The turret of a palletizing robot has two upright side plates on a round steel disc. When the shoulder drive works at its peak of 1,960 N m, it tries to lift a plate's rear edge. The waist drive pushes the plates sideways. This part stiffens the corner between plate and disc at three places.

- The side plates are 20 mm thick, stand square on the disc and have feet 290 mm long, so the rear edge pulls up with at most 7 kN.
- Side force: about 0.9 kN, 137 mm above the disc.
- Two of the parts stand behind a plate's rear edge, one against a plate's outer face.
- From the corner to the disc's rim there are 61 mm at the tightest place.
- The side plates are at least 100 mm high there. The edges of their outer faces have a 1.5 mm chamfer.
- 180 are needed a year, all alike.

A flat triangle in the corner does this with the least steel and labour. It is laser-cut from 10 mm S235 and welded to both faces.

The foot is 56 mm long. That leaves 5 mm to the disc's rim at the tightest place, enough for a weld to run round the end, and lets one shape serve all three places. The height of 64 mm makes the slope a little steeper than 45°.

Even if one gusset took the whole 7 kN at its upright edge, its foot of 56 × 10 mm would see 7,000/560 + 7,000 × 28/5,230 = 50 MPa. At 10 mm it is half as thick as the side plate, so behind the rear edge it leaves 5 mm for the fillet on the inner side and, beside the plate's chamfer, 3.5 mm on the outer. Two fillets with legs of 3.5 mm, 2.5 mm thick at the throat, would carry the 7 kN at 7,000/(2 × 64 × 2.5) = 22 MPa.

Both tips end in a 3 mm flat instead of a point, because a sharp tip would melt away under the weld.

The model, in CadQuery:

```python
"""Gusset."""

import cadquery as cq

GUSSET = (56, 64)
GUSSET_T = 10


def gusset(foot, height):
    return (
        cq.Workplane("XY")
        .polyline([(0, 0), (foot, 0), (foot, 3), (3, height), (0, height)])
        .close()
        .extrude(GUSSET_T)
    )


result = gusset(*GUSSET)
```
